- The part carries a servomotor's torque into the base gear of a welding robot.
- Datum z = 0 is the motor's mounting face; z runs along its shaft.
- Motor shaft: 19 mm across, 40 mm long. Its 6 mm key stands 2.5 mm proud from z = 8 to 30 mm.
- Fixed in the housing: an oil seal for a 35 mm shaft at z = 89 to 96 mm, and a ball bearing of 35 mm bore at 96 to 103 mm.
- Mating gear: module 1.5, 68 teeth, 20° pressure angle, z = 118 to 132 mm, axis 66 mm away.
- Motor and part are drawn out together through seal and bearing, which stay in place.
- Peak torque 13.6 Nm; up to 4,050 rpm; the teeth run in oil.
- 400 a year.

An axis distance of 66 mm at module 1.5 makes 88 teeth in all, so this gear has 20. Its tips measure 33 mm and pass the 35 mm seal and bearing.

At 13.6 Nm the tooth force is 13.6 / 0.015 = 907 N. Over 10 mm of full contact the stress is about 474 × √(907 / (10 × 30) × 4.4 / 3.4) = 940 MPa, so the teeth of this 42CrMo4 shaft are hardened, as is the seal's track.

The piece is turned, and its hub ground to 35 mm. The hub holds the motor shaft in a 19 mm reamed bore with a keyway; an M5 set screw opposite the key stops it creeping. At the keyway's corners 4.8 mm of wall remains.

Just inside the bearing's far end a 5 mm cone begins, which opens the seal's lip. The neck is 26 mm across, just under the tooth roots, so the hob runs out freely. The teeth are 15 mm long. A 7 mm cone leads up to their tips, so that they don't catch the seal on the way out; it leaves 10 mm of contact at the pitch circle.

CAD program (CadQuery, mm):

```python
"""A1 pinion."""

import math
import cadquery as cq

BEARINGS = {"6807": (35, 47, 7)}  # bore, outside, width
DRILL_POINT, CENTRE_HOLE = 140, 3
KEY_WIDTH, KEY_RISE = 6, 2.5  # DIN 6885 on a shaft of 19
SEAL_LEAD = (1.8, 5)  # DIN 3760: a cone of 20 degrees, so deep and long, leads a shaft into its seal
LEAD = 0.5


def polar(r, angle):
    return r * math.cos(math.radians(angle)), r * math.sin(math.radians(angle))


def half_tooth(module, count, r, backlash):
    """Half the angle of a 20 degree involute tooth at radius r."""
    pitch, pressure = module * count / 2, math.radians(20)
    local = math.acos(min(1, pitch * math.cos(pressure) / r))
    return math.degrees((math.pi * module / 2 - backlash) / (2 * pitch) + math.tan(pressure) - pressure - math.tan(local) + local)


def tooth_gaps(module, count, z0, z1, backlash=0.1):
    """A ring around the toothed outline, to be cut from the blank."""
    root, tip = module * (count / 2 - 1.25), module * (count / 2 + 1) + 0.1
    foot = module * count / 2 * math.cos(math.radians(20))
    middle = (foot + tip) / 2
    wide, half, narrow = (half_tooth(module, count, r, backlash) for r in (foot, middle, tip))
    step = 360 / count
    outline = cq.Workplane("XY", origin=(0, 0, z0)).circle(tip + 0.4).moveTo(*polar(root, -wide))
    for k in range(count):
        mid = k * step
        outline = (
            outline.lineTo(*polar(foot, mid - wide))
            .threePointArc(polar(middle, mid - half), polar(tip, mid - narrow))
            .threePointArc(polar(tip, mid), polar(tip, mid + narrow))
            .threePointArc(polar(middle, mid + half), polar(foot, mid + wide))
            .lineTo(*polar(root, mid + wide))
            .threePointArc(polar(root, mid + step / 2), polar(root, mid + step - wide))
        )
    return outline.close().extrude(z1 - z0)


MOTOR_SHAFT = 19
A1_SEAT_Z = 262
A1_MOTOR_Z = 420
MODULE, COUNT, TOOTH_WIDTH = 1.5, 20, 15
A1_GEAR_Z = A1_SEAT_Z + 24 + 2
CEILING_Z = 312
PINION_BEARING_Z = CEILING_Z + 5
HUB_GAP = 4
HUB_BORE = 41
KEYWAY_LENGTH = 28
KEYWAY_REACH = MOTOR_SHAFT / 2 + KEY_RISE + 0.3
SET_SCREW = 5

PINION_END = A1_MOTOR_Z - A1_GEAR_Z + 1
PINION_SEAT = BEARINGS["6807"][0]  # ground to js5, since the load runs round the bearing's inner ring

seat = PINION_SEAT / 2
nose = A1_MOTOR_Z - PINION_BEARING_Z + SEAL_LEAD[1] - 1
neck = MODULE * (COUNT / 2 - 1.25) - 0.125
tip = MODULE * (COUNT / 2 + 1)
start = PINION_END - TOOTH_WIDTH

# A slender shaft, with a centre hole of 60 degrees in its upper end
blank = (
    cq.Workplane("XZ")
    .polyline([
        (0, HUB_GAP),
        (seat - LEAD, HUB_GAP),
        (seat, HUB_GAP + LEAD),
        (seat, nose - SEAL_LEAD[1]),
        (seat - SEAL_LEAD[0], nose),
        (neck, nose),
        (neck, start),
        (tip, start + 2 * (tip - neck)),
        (tip, PINION_END - LEAD),
        (tip - LEAD, PINION_END),
        (CENTRE_HOLE / math.sqrt(3), PINION_END),
        (0, PINION_END - CENTRE_HOLE),
    ])
    .close()
    .revolve(360, (0, 0, 0), (0, 1, 0))
)

keyway = cq.Workplane("XY").box(
    KEYWAY_REACH, KEY_WIDTH, HUB_GAP + KEYWAY_LENGTH, centered=(False, True, False)
)

# motor shaft: drilled, then reamed
bore, drill = MOTOR_SHAFT / 2, (MOTOR_SHAFT - 0.2) / 2
reamed = HUB_GAP + HUB_BORE
motor_shaft = (
    cq.Workplane("XZ")
    .polyline([
        (0, HUB_GAP - 0.2),
        (bore, HUB_GAP - 0.2),
        (bore, reamed),
        (drill, reamed),
        (drill, reamed + 1),
        (0, reamed + 1 + drill / math.tan(math.radians(DRILL_POINT / 2))),
    ])
    .close()
    .revolve(360, (0, 0, 0), (0, 1, 0))
)

# set screw, through the wall on the -X side
set_screw = (
    cq.Workplane("YZ", origin=(0, 0, HUB_GAP + 7))
    .circle(SET_SCREW / 2)
    .extrude(-(seat + 0.2))
)

result = (
    blank
    .cut(tooth_gaps(MODULE, COUNT, start, PINION_END))
    .cut(keyway)
    .cut(motor_shaft)
    .cut(set_screw)
)
```
